A servo motor swivels a robot through this pinion, which drives a 116-tooth wheel of module 2 and 20° pressure angle at 156 mm centres. Measured from the motor's flange face, the 22 mm shaft with its 6 mm key runs from a 28 mm collar, which ends at 6 mm, to its tip at 48 mm, where there is an M8 thread; the wheel's teeth lie between 32 and 47 mm. The drive reverses constantly, peaks at 40 N m, reaches 3,650 rpm and runs in grease. The motor must come out with the pinion on it, through a 92 mm bore. We need 300 a year.

The centres leave 2 x 156 / 2 - 116 = 40 teeth, 84 mm over the tips, which passes the 92 mm bore. At 40 N m the tooth force is 1,000 N; over the wheel's 15 mm width that is about 86 MPa of bending. Constant reversal and years of running make wear the greater concern, so the pinion is 16MnCr5, hobbed, case-hardened and ground.

The teeth run from 32 to 48.5 mm and cover the wheel's whole width. Behind them a plain 40 mm hub reaches back to the motor's collar and leaves 6 mm of steel over the keyway. The pinion ends 0.5 mm past the shaft's tip, so a washer under the M8 screw clamps it against the collar and doesn't bottom on the shaft.

CAD program (FreeCAD, mm):

```python
"""S pinion."""

import math
import FreeCAD as App
import Part
from FreeCAD import Vector

LEAD_IN = 0.5
KEYS = {22: (6, 3.5, 2.8)}  # DIN 6885: width, depth in shaft, depth in hub
S_MODULE = 2
S_PINION = 40


def polar(r, angle):
    return r * math.cos(math.radians(angle)), r * math.sin(math.radians(angle))


def teeth(module, count, z=0, addendum=1):
    """The face of a 20 degree involute gear, thinned by a twentieth of the module; a tooth lies on +x."""
    pitch_r = module * count / 2
    base_r, tip_r, root_r = pitch_r * math.cos(math.radians(20)), pitch_r + addendum * module, pitch_r - 1.25 * module
    involute = lambda r: math.degrees(math.tan(math.acos(min(base_r / r, 1))) - math.acos(min(base_r / r, 1)))
    half = lambda r: 90 / count - math.degrees(0.025 * module / pitch_r) + involute(pitch_r) - involute(r)
    radii, edges = (root_r, pitch_r, tip_r), []
    for k in range(count):
        at = 360 * k / count
        rise = [Vector(*polar(r, at - half(r)), z) for r in radii]
        fall = [Vector(*polar(r, at + half(r)), z) for r in radii[::-1]]
        following = Vector(*polar(root_r, at + 360 / count - half(root_r)), z)
        edges += [Part.Arc(*rise).toShape(), Part.LineSegment(rise[-1], fall[0]).toShape(),
                  Part.Arc(*fall).toShape(), Part.LineSegment(fall[-1], following).toShape()]
    return Part.Face(Part.Wire(edges))


module, count, hub, start = S_MODULE, S_PINION, 40, 32
shaft, collar, reach = 22, (28, 6), 48
bottom, end = collar[1], reach + 0.5
hub_r, tip_r, bore_r = hub / 2, module * (count + 2) / 2, shaft / 2

# The section of the turned blank (radius, height), with a lead-in on each outer corner
section = [
    (hub_r - LEAD_IN, bottom), (hub_r, bottom + LEAD_IN),
    (hub_r, start),
    (tip_r - LEAD_IN, start), (tip_r, start + LEAD_IN),
    (tip_r, end - LEAD_IN), (tip_r - LEAD_IN, end),
    (bore_r + LEAD_IN, end), (bore_r, end - LEAD_IN),
    (bore_r, bottom + LEAD_IN), (bore_r + LEAD_IN, bottom),
]
profile = Part.Face(Part.makePolygon([Vector(r, 0, z) for r, z in section + section[:1]]))
profile.rotate(Vector(0, 0, 0), Vector(0, 0, 1), 180 / count)  # the seam lies in a tooth gap
blank = profile.revolve(Vector(0, 0, 0), Vector(0, 0, 1), 360)

# Teeth from start to the far end; the hub below stays whole
toothed = teeth(module, count, start - 1, 1.1).extrude(Vector(0, 0, end - start + 2))
size = 2 * module * count
below = Part.makeBox(size, size, start - bottom, Vector(-size / 2, -size / 2, bottom - 1))
gear = blank.common(toothed.fuse(below).removeSplitter())

# Keyway
width, _, depth = KEYS[shaft]
keyway = Part.makeBox(bore_r + depth, width, reach + 1 - bottom, Vector(0, -width / 2, bottom))

result = gear.cut(keyway).removeSplitter()
Part.show(result)
```
